A heated glue barrel hangs on a robot's vertical slide by this bracket, which has to hold it firmly and keep its heat out of the slide's guides. The barrel, 64 mm across, reaches 90 °C. Its flat rear side stands 26 mm in front of the slide plate and has M4 threads on the centreline, 30, 60 and 90 mm above its lower face. The slide plate has four M4 threads, 72 mm apart across and 44 in height, centred 61.5 mm above that same face. The barrel's height must be adjustable by 5 mm up and down from the front, with the barrel in place. Head, tool load and acceleration together make up to 86 N, acting 57 mm in front of the slide plate. 300 a year are needed.

Metal would carry the load easily but also the heat, so I choose phenolic laminate, which stands 90 °C and conducts about 0.25 W/m K. The bracket is a T: an 8 mm flange, 82 × 91 mm, on the slide plate, and a rib 24 mm wide out to the barrel. With the slide at 30 °C, 0.25 × 0.00218 × 60 / 0.026 = 1.3 W gets through the laminate alone. The barrel's steel screws bring heat to their heads' seats, 5.8 mm from the slide plate; were the whole rib at 90 °C up to there, it would be 0.25 × 0.00218 × 60 / 0.0058 = 5.6 W. The true figure lies between the two, still a small part of what metal would pass.

The barrel's screws go in from the back. Their counterbores are 5.8 mm deep for 4 mm heads, so 1.8 mm of air separates steel from slide plate.

Four upright slots, 4.5 × 14.5 mm, give the 10 mm of adjustment. They lie 36 mm from the middle and the barrel ends at 32, so a straight key passes it.

The load pulls the upper screws with 86 × 57 / 44 = 111 N together, little for an 8 mm flange. At this volume I mill it from a block, with no mould.

CAD program (OpenSCAD, mm):

```openscad
/*
Head bracket. Of laminate, so that the barrel's heat stays out of the slide.

The origin is the middle of the flange's back, 61.5 above the barrel's lower face; z points up, and the barrel lies toward -y.
*/

$fn = 96;
eps = 0.01;

CLEAR = 4.5;  // M4
SINK = 7.5;
X_FACE = 466;
X_ARM_TOP = 67;
Z_FACE = X_FACE - X_ARM_TOP;
Z_CHEEK_TOP = 59;
SLIDE_PLATE = [100, 8, 202];
HEAD_Y = 275;
BARREL_FLAT = 31;
BARREL_SCREW_Z = [30, 60, 90];
MOUNT_W = 82;
MOUNT_H = 91;
MOUNT_T = 8;
MOUNT_RIB = 24;
MOUNT_Z = 16;
MOUNT_SLOTS = [72, 44];  // wider apart than the barrel, so that a straight driver passes it
MOUNT_PLAY = 10;
SIDES = [-1, 1];

SLIDE_Y = Z_FACE - Z_CHEEK_TOP;
MOUNT_DEEP = SLIDE_Y - SLIDE_PLATE[1] - HEAD_Y - BARREL_FLAT;
MOUNT_SINK = 5.8;

// An upright slot through the flange.
module slot() {
    rotate([90, 0, 0])
        translate([0, 0, -eps])
            linear_extrude(MOUNT_T + 2 * eps)
                hull()
                    for (j = SIDES)
                        translate([0, j * MOUNT_PLAY / 2])
                            circle(d = CLEAR);
}

// A screw hole from the flange's back, with room for the head.
module counterbore() {
    rotate([90, 0, 0])
        translate([0, 0, -eps]) {
            cylinder(d = CLEAR, h = MOUNT_DEEP + 2 * eps);
            cylinder(d = SINK, h = MOUNT_SINK + eps);
        }
}

difference() {
    translate([0, 0, -MOUNT_H / 2])
        linear_extrude(MOUNT_H)
            union() {
                translate([-MOUNT_W / 2, -MOUNT_T])
                    square([MOUNT_W, MOUNT_T]);
                translate([-MOUNT_RIB / 2, -MOUNT_DEEP])
                    square([MOUNT_RIB, MOUNT_DEEP]);
            }

    for (i = SIDES, j = SIDES)
        translate([i * MOUNT_SLOTS[0] / 2, 0, j * MOUNT_SLOTS[1] / 2])
            slot();

    for (z = BARREL_SCREW_Z)
        translate([0, 0, z - MOUNT_Z - MOUNT_H / 2])
            counterbore();
}
```
